The lower lever of a garlic press carries the hinge and holds food over a loose perforated plate; a 225 N squeeze 125 mm from the hinge puts 1,340 N on that plate, 21 mm out. From the hinge centre (x along the lever, y up, z across) it meets a 4 mm pin, with a 5.2 mm head at z = 11, stepped to 3.3 mm at z = −8.8 and set over at z = −11 by a tool needing 7.4 mm; a fork 17.1 mm wide; a plunger 18.8 mm wide whose tip sweeps a 37.1 mm radius; and the upper lever's stop at (56, 5.6). Opened 205°, the upper lever rests a flat of its nose on this one, 4.55 mm from the hinge centre and square to a line at 222° from x. The plate's outer face has a 75 mm radius about (54.6, 44.2), its rim reaches 37.15 mm from the hinge, 2 mm in from that face, and its pad 35.75 mm. A soft grip, 17 to 21 mm wide and 11 mm deep, covers x = 60 to 160. It is rinsed often and must look bright; 100,000 are needed yearly.

Ears, chamber and handle core in one piece call for a casting. Zinc alloy No. 3, die cast and chrome plated, gives thin walls and a mirror finish. The lever is cast on its side, and one slide leaves upward with the chamber, so the walls have 1° of draft.

The rear wall is an arc of 37.4 mm about the hinge, which keeps 0.3 mm to the plunger's tip. The floor is a window with ledges 2 mm thick for the plate's rim. Their roots have a 0.7 mm radius against cracks. A pocket hollows the neck, which would otherwise be a thick lump.

Under the grip runs a ribbed tang. At its root, 225 × 65 = 14.6 N·m on about 145 mm³ gives 101 MPa, against a yield of 221 MPa. Its side pockets also key the grip.

The ears stand 17.6 mm apart. One is drilled 4.1 mm for the shank and the other 3.4 mm for the pin's stepped end.

The model, in CadQuery:

```python
"""Chamber lever."""

import math
import cadquery as cq


def toward(angle):
    """The way that an angle in degrees points, seen along the hinge."""
    return cq.Vector(math.cos(math.radians(angle)), math.sin(math.radians(angle)), 0)


LENGTH = 165
HALF = 12  # half the width of the head
DRAFT = 1  # degrees, on cores and slides
CROWN, BACK_CROWN = 0.4, 0.8  # inner and outer faces fall away so far at each side, which gives them draft
EDGE_R = 0.8
HEAD = [
    (-6, 10.8, -73, 2, 3.7, 1.4),
    (0, 11.2, -65, 2, 7, 1.6),
    (6, 11.6, -57, 2, 9.7, 2.4),
    (12, 11.9, -49, 2, 12, 3.3),
    (18, 12, -41, 2, 13.6, 3.9),
    (24, 12, -33, 2, 14.8, 4.4),
    (30, 12, -25.2, 2.2, 15.6, 4.8),
    (36, 11.7, -17.9, 3.5, 16, 5),
    (42, 11, -12.4, 5, 16.4, 5),
    (48, 9.9, -9, 5.8, 16.7, 5),
    (54, 8.9, -7.2, 6, 17, 5),
    (60, 8.4, -6.6, 6, 17.4, 5),
    (66, 8.3, -6.7, 6, 17.9, 5),
]
EAR_R, NOTCH_R = 4.7, 3
FACE_R = 75  # the perforated face, which runs into the ears
FACE_AIM = 39  # degrees from the hinge to the centre of that face
FACE_CENTRE = toward(FACE_AIM) * (FACE_R - EAR_R)
SEAM = [(2, 1.8), (24, 4.4), (46, 4.3)]  # the arc on which the levers meet
RIM_END = (70, 2.9)
STOP_AT, STOP_PAD, STOP_HALF = (56.2, 5.6), (2, 3), 4  # the pads on which the necks meet
LAND_AT, LAND_AIM = 4.55, 222  # flats below the ears, on which the wide open upper lever rests: how far from the hinge, and the way they face in degrees
CHAMBER_R = 37.4  # the rear wall is an arc about the hinge
CHAMBER_HALF, EARS_HALF = 9.7, 8.8  # between the walls and between the ears, level with the hinge
WALLS = dict(side=[(4.2, EARS_HALF, 20), (13, CHAMBER_HALF, 20)], rear=(CHAMBER_R, 1.8))
WINDOW = dict(side=[(8.4, 6.5, 0.7), (8.4, 9.15, 1.8), (13, CHAMBER_HALF - 0.1, 20)], rear=(36, 2.6))
LEAD_IN = 0.5  # on the edges of chamber, sieve and plunger that pass each other
LEDGE_T, LEDGE_R = 2, 0.7  # the ledges' thickness, and the radius at their roots
LEDGE_FRONT = [(2, -4.5), (-1, -4.5), (-1.2, -12), (-10, -12), (-10, 10), (2, 10)]  # cut away, for the fork
NECK_POCKET = [(54.6, -4.6), (47, -6.8), (39.6, -11.2)]
NECK_POCKET_HALF, POCKET_R = 6, 2.2
HINGE_HOLE = 4.1
TENON_HOLE = 3.4
RIVET_HEAD_H = 1.2
SEAT_D, TAIL_SEAT_D, SEAT_Z = 5.4, 7.4, 11  # flat seats under head and tail, the second with room for the setting tool
CHAMBER_GRIP = dict(
    rows=[(54, 4, -7.1, 8.7, 6, 1), (76, 2.9, -7.8, 8.4, 6, 1), (98, 0.6, -10.3, 8.6, 6, 1.2),
          (120, -2.8, -13.8, 9.2, 5.5, 1.6), (142, -8.4, -19.4, 9.9, 5, 2.2), (164, -15.8, -27, 10.4, 4.5, 3)],
    mouth=((59.5, -1), 24, 60), tip=((160.3, -17), -38, 28),
    first=0.076, notch=(153.4, -18.2), gate=(0, 156))
TANG = [(1, 1.1, 4.2), (1, 1.1, 4.2), (1.2, 2.4, 2.6), (1.9, 3.8, 1.2), (2.4, 4.8, 0.8), (2.6, 5.4, 0.8)]
TANG_POCKETS, TANG_RIB = [(0.38, 3.6), (0.63, 3.6), (0.86, 3.2)], 0.05  # end along the tang, and width; and from one to the next
TANG_POCKET_R, TANG_WEB, TIP_WALL = 0.6, 1.6, 2.5
ROOT_R = 0.5  # between the tang and its shoulder
NOTCH_W = 1.6


def section(x, inner, outer, half, outer_r, inner_r):
    """A D-shaped section across a lever, with both faces crowned."""
    way = math.copysign(1, outer - inner)
    fall = min(1, abs(outer - inner) / 8)
    a, b = inner + way * CROWN * half / HALF, outer - way * BACK_CROWN * fall
    profile = (
        cq.Workplane("YZ", origin=(x, 0, 0))
        .moveTo(a, -half)
        .threePointArc((inner, 0), (a, half))
        .lineTo(b, half)
        .threePointArc((outer, 0), (b, -half))
        .close()
    )
    face = cq.Face.makeFromWires(profile.val())
    face = face.fillet2D(outer_r, sorted(face.Vertices(), key=lambda v: way * v.Y)[2:])
    face = face.fillet2D(inner_r, sorted(face.Vertices(), key=lambda v: way * v.Y)[:2])
    return face.outerWire()


def bar(rows):
    return cq.Solid.makeLoft([section(*row) for row in rows])


def crowned(outline):
    """A side outline carried across the whole width, fullest in the middle."""
    reach = HALF + 1
    side = outline.offset2D(-CROWN * (reach / HALF) ** 2, "intersection")[0]
    return cq.Solid.makeLoft([
        side.moved(cq.Location((0, 0, -reach))),
        outline,
        side.moved(cq.Location((0, 0, reach))),
    ])


def trimmed(blank, outline, radius):
    """A head's blank cut to its side outline, with the new edges rounded along both sides."""
    tool = crowned(outline)
    skin = tool.Shells()[0]

    def is_new(edge):
        middle = edge.positionAt(0.5)
        if edge.Length() <= 0.5 or abs(middle.z) <= EARS_HALF - 1:
            return False
        return cq.Vertex.makeVertex(*middle.toTuple()).distance(skin) < 0.01

    head = cq.Workplane(obj=blank).intersect(cq.Workplane(obj=tool))
    return head.solids().edges().filter(is_new).fillet(radius)


def dish(depth):
    """All that lies so far or further inside the face of the sieve."""
    r, reach = FACE_R - depth, HALF + 1
    side = r - CROWN * (reach / HALF) ** 2
    return (
        cq.Workplane("XZ", origin=FACE_CENTRE.toTuple())
        .moveTo(side, -reach)
        .threePointArc((r, 0), (side, reach))
        .lineTo(0, reach)
        .lineTo(0, -reach)
        .close()
        .revolve(360, (0, 0, 0), (0, 1, 0))
    )


def ahead_of(at, slant, bow, wall=0):
    """All that lies on the nose's side of a grip's mouth or tip."""
    way = toward(slant)
    centre = cq.Vector(*at, 0) - way * (LENGTH + wall)
    return (
        cq.Workplane(cq.Plane(centre, way, toward(slant + 90)))
        .workplane(offset=-LENGTH)
        .slot2D(2 * LENGTH, 2 * bow)
        .extrude(2 * LENGTH)
    )


def beyond(aim, at):
    """All that lies further than that from the hinge, toward aim."""
    way = toward(aim)
    return (
        cq.Workplane(cq.Plane(way * at, cq.Vector(0, 0, 1), way))
        .rect(2 * LENGTH, 2 * LENGTH)
        .extrude(2 * LENGTH)
    )


def well(plan):
    """The room within a plan, which widens toward the rim."""
    (r, corner), top, deep = plan["rear"], 20, 28
    side = [(-10, plan["side"][0][1]), *[(x, z) for x, z, _ in plan["side"]], (50, plan["side"][-1][1])]
    face = cq.Face.makeFromWires(cq.Wire.makePolygon([cq.Vector(x, top, z) for x, z in both_sides(side)], close=True))
    for x, z, radius in plan["side"]:
        face = face.fillet2D(radius, [v for v in face.Vertices() if abs(v.X - x) + abs(abs(v.Z) - z) < 0.01])
    slope = math.tan(math.radians(DRAFT))
    rim = face.outerWire().offset2D(top * slope, "intersection")[0]
    bottom = rim.offset2D(-(top + deep) * slope, "intersection")[0].moved(cq.Location((0, -(top + deep), 0)))
    room = cq.Workplane(obj=cq.Solid.makeLoft([rim, bottom]))

    bend = toward(-DRAFT) * r
    wall_top = bend + toward(90 - DRAFT) * (2 * top)
    rear = (
        cq.Workplane("XY", origin=(0, 0, -HALF))
        .moveTo(-r, 0)
        .threePointArc((0, -r), (bend.x, bend.y))
        .lineTo(wall_top.x, wall_top.y)
        .lineTo(-r, 2 * top)
        .close()
        .extrude(2 * HALF)
    )
    return (
        room.intersect(rear)
        .faces("%CYLINDER")
        .edges()
        .filter(lambda e: e.Center().x > r / 2 and abs(e.Center().z) > EARS_HALF - 1)
        .fillet(corner)
    )


def floored(room, depth, radius):
    """A room down to a depth inside the face of the sieve, with the edges of its floor rounded."""
    return room.intersect(dish(depth)).solids().faces("%REVOLUTION").edges("not <X").fillet(radius)


def pocket(floor, half, radius=POCKET_R):
    """The core of a rounded pocket with that floor and half that width. It leaves toward +Y, and widens that way."""
    reach = 140
    right = cq.Vector(*floor[0], 0) + toward(90 - DRAFT) * reach
    left = cq.Vector(*floor[-1], 0) + toward(90 + DRAFT) * reach
    low = min(y for _, y in floor) - 1
    high = low + 1.5 * reach
    wide = half + 1.5 * reach * math.tan(math.radians(DRAFT))
    sides = (
        cq.Workplane("YZ")
        .polyline([(low, -half), (high, -wide), (high, wide), (low, half)])
        .close()
        .extrude(LENGTH)
    )
    return (
        cq.Workplane("XY", origin=(0, 0, -HALF))
        .polyline([(left.x, left.y), *floor[::-1], (right.x, right.y)])
        .close()
        .extrude(2 * HALF)
        .intersect(sides)
        .edges()
        .fillet(radius)
    )


def both_sides(side):
    """A plan, from its one side."""
    return [*[(x, -z) for x, z in side], *side[::-1]]


def chamber_cores():
    room = well(WALLS)
    chamber = (
        cq.Workplane("XY", origin=(0, 0, -HALF))
        .polyline(LEDGE_FRONT[::-1])
        .close()
        .extrude(2 * HALF)
        .intersect(room)
        .union(floored(room, LEDGE_T, LEDGE_R))
    )
    return [chamber, well(WINDOW), pocket(NECK_POCKET, NECK_POCKET_HALF)]


def arc_slot(arc, width, z):
    """The outline of a slot along an arc, drawn at that height."""
    middle = [arc.positionAt(t) for t in (0, 0.5, 1)]
    along = [arc.tangentAt(t) * (width / 2) for t in (0, 0.5, 1)]
    across = [way.cross(cq.Vector(0, 0, 1)) for way in along]
    right = [p + a for p, a in zip(middle, across)]
    left = [p - a for p, a in zip(middle, across)]
    return (
        cq.Workplane("XY", origin=(0, 0, z))
        .moveTo(right[0].x, right[0].y)
        .threePointArc(right[1], right[2])
        .threePointArc(middle[2] + along[2], left[2])
        .threePointArc(left[1], left[0])
        .threePointArc(middle[0] - along[0], right[0])
        .close()
        .val()
    )


def with_tang(head, grip):
    """A head with the ribbed beam that runs on inside its grip; the rubber keys into its pockets"""
    rows = []
    for (x, inner, outer, half, *_), (face, side, radius) in zip(grip["rows"], TANG):
        skin = math.copysign(face, outer - inner)
        rows.append((x, inner + skin, outer - skin, half - side, radius, 0.6))
    spine = cq.Edge.makeSpline([cq.Vector(x, inner + 0.48 * (outer - inner), 0) for x, inner, outer, *_ in rows])
    start = grip["first"]

    notch_x, notch_y = grip["notch"]
    pockets = (
        cq.Workplane("XY", origin=(notch_x + HALF / 2, notch_y, 0))
        .placeSketch(cq.Sketch().rect(HALF, NOTCH_W).vertices().fillet(ROOT_R))
        .extrude(HALF, taper=-DRAFT)
    )
    widening = 2 * HALF * math.tan(math.radians(2 * DRAFT))
    for end, width in TANG_POCKETS:
        arc = cq.Edge.makeThreePointArc(*[spine.positionAt(t) for t in (start, (start + end) / 2, end)])
        core = cq.Solid.makeLoft([
            arc_slot(arc, width, TANG_WEB / 2),
            arc_slot(arc, width + widening, TANG_WEB / 2 + HALF),
        ])
        pockets = pockets.union(cq.Workplane(obj=core).edges("<Z").fillet(TANG_POCKET_R))
        start = end + TANG_RIB
    pockets = pockets.mirror("XY", union=True)

    part = (
        cq.Workplane(obj=bar(rows))
        .intersect(ahead_of(*grip["tip"], TIP_WALL))
        .cut(beyond(*grip["gate"]))
        .union(head)
    )
    mouth = cq.Vertex.makeVertex(*grip["mouth"][0], 0)
    shoulder = min(part.faces("%CYLINDER").vals(), key=lambda f: f.distance(mouth))
    return part.newObject(shoulder.innerWires()[0].Edges()).fillet(ROOT_R).cut(pockets)


def chamber_head():
    """The outside of the chamber lever, from the nose to the grip."""
    face = [FACE_CENTRE + toward(180 + FACE_AIM + angle) * FACE_R for angle in (0, 22.5, 45)]
    side = (
        cq.Workplane("XY")
        .moveTo(face[0].x, face[0].y)
        .threePointArc(face[1], face[2])
        .lineTo(RIM_END[0], face[2].y)
        .lineTo(*RIM_END)
        .lineTo(*SEAM[2])
        .threePointArc(SEAM[1], SEAM[0])
        .close()
    )
    outline = (
        cq.Sketch()
        .face(side.val())
        .circle(EAR_R)
        .clean()
        .vertices(cq.selectors.NearestToPointSelector((EAR_R, 2, 0)))
        .fillet(NOTCH_R)
        .reset()
        .vertices(cq.selectors.NearestToPointSelector((*SEAM[2], 0)))
        .fillet(FACE_R)
        .reset()
    )
    blank = bar([(x, 10, belly, half, r, 1) for x, half, belly, r, _, _ in HEAD])
    pad = (
        cq.Workplane("XY", origin=(STOP_AT[0], STOP_AT[1] - STOP_PAD[1] / 2, 0))
        .rect(*STOP_PAD)
        .extrude(STOP_HALF, taper=DRAFT)
        .mirror("XY", union=True)
    )
    return (
        trimmed(blank, outline.wires().val(), EDGE_R)
        .intersect(ahead_of(*CHAMBER_GRIP["mouth"]))
        .cut(beyond(LAND_AIM, LAND_AT))
        .union(pad)
    )


def make_chamber_lever():
    """Ears, chamber and tang. The window in its floor has a ledge at the heel and one on each side."""
    lever = with_tang(chamber_head(), CHAMBER_GRIP)
    for core in chamber_cores():
        lever = lever.cut(core)
    nose = lever.cut(beyond(0, 0))
    rim = cq.selectors.NearestToPointSelector((CHAMBER_R, SEAM[1][1], 0))
    lever = lever.edges(rim).chamfer(LEAD_IN)  # all round the rim, up to the ears' tops
    lever = lever.union(nose)
    for plane, seat in (("XY", SEAT_D), ("YX", TAIL_SEAT_D)):
        lever = lever.cut(
            cq.Workplane(plane).workplane(offset=SEAT_Z).circle(seat / 2).extrude(RIVET_HEAD_H, taper=-10)
        )
    tenon_hole = cq.Workplane("XY", origin=(0, 0, -HALF)).circle(TENON_HOLE / 2).extrude(2 * HALF)
    hinge_hole = cq.Workplane("XY").circle(HINGE_HOLE / 2).extrude(HALF)
    return lever.cut(tenon_hole).cut(hinge_hole)


result = make_chamber_lever()
```
